A small stepper whose shaft is a lead screw hangs at the foot of a column and lifts a robot's gripper, with thrusts up to 35 N. This piece joins the motor to the column and must let it shift slightly sideways at assembly, until the screw lines up with its nut. The motor is 28 mm square, with a 22 mm pilot and four M2.5 threads, 2.5 mm deep, on a 23 mm square. The column is a channel 36 mm wide, whose floor lies 14.5 mm in front of the screw's axis. Each side wall has two 3.4 mm holes, 3 mm above the motor's face, at 2.3 mm behind and 5.7 mm in front of the axis. A flat cable crosses 9 mm above the motor's face. Yearly need: 150.

The plate has to take thrust, hold threads in its edges and stay low, so it is a 6 mm plate of 6061, milled, tumbled and anodised.

The thickness is bounded from both sides. M3 threads in the edges, 3 mm up, need about 6 mm of metal. The heads of the motor's M2.5 screws add 2.5 mm, which makes 8.5 mm and just passes under the cable. An M2.5 x 8 screw then enters the motor by 2 mm of its 2.5.

The plate is 35.9 mm wide in the 36 mm channel and stops 0.4 mm short of the floor. Together with the 3.4 mm holes in the walls this lets the motor float by 0.05 mm either way across the channel and 0.2 mm front to back, until the four M3 screws are tightened. A 22.05 mm bore centres the motor's pilot, so plate and screw move as one.

At 35 N the two rear side screws, which are nearer the axis, carry about 12 N each.

The model, in FreeCAD:

```python
"""Z motor plate. It floats in its screws' holes until the lead screw is in line with its nut."""

import FreeCAD as App
import Part
from FreeCAD import Vector

SIDES = (-1, 1)
UP = (0, 0, 1)
CLEAR = {2: 2.4, 2.5: 2.9, 3: 3.4, 4: 4.5, 5: 5.5}
LEAD_IN = 0.4
POCKET_HALF = 18
BAY_FLOOR = 78.8
Z_SCREW_Y = 64.3
NEMA_11 = 23
Z_PLATE_T = 6
Z_PLATE_SCREWS = (62, 70)


def slab(xs, ys, zs):
    """A box between two faces on each axis."""
    size = [abs(b - a) for a, b in (xs, ys, zs)]
    return Part.makeBox(*size, Vector(min(xs), min(ys), min(zs)))


def drilled(body, spots, way, d, depth, mouth=0):
    """Holes, with a 90 degree countersink out to the diameter mouth."""
    for spot in spots:
        body = body.cut(Part.makeCylinder(d / 2, depth, Vector(*spot), Vector(*way)))
        if mouth:
            body = body.cut(Part.makeCone(mouth / 2, d / 2, (mouth - d) / 2, Vector(*spot), Vector(*way)))
    return body


def seat(body, spots, way, d, depth):
    """Bores that fit, with a lead-in."""
    return drilled(body, spots, way, d, depth, d + 2 * LEAD_IN)


def square(pitch):
    return [(u * pitch / 2, v * pitch / 2) for u in SIDES for v in SIDES]


half = POCKET_HALF - 0.05
plate = slab((-half, half), (-15, BAY_FLOOR - Z_SCREW_Y - 0.4), (0, Z_PLATE_T))
plate = seat(plate, [(0, 0, 0)], UP, 22.05, Z_PLATE_T)  # NEMA 11
plate = drilled(plate, [(x, y, 0) for x, y in square(NEMA_11)], UP, CLEAR[2.5], Z_PLATE_T)
for s in SIDES:
    plate = drilled(plate, [(s * half, y - Z_SCREW_Y, Z_PLATE_T / 2) for y in Z_PLATE_SCREWS], (-s, 0, 0), 3, 12)

result = plate.removeSplitter()
Part.show(result)
```
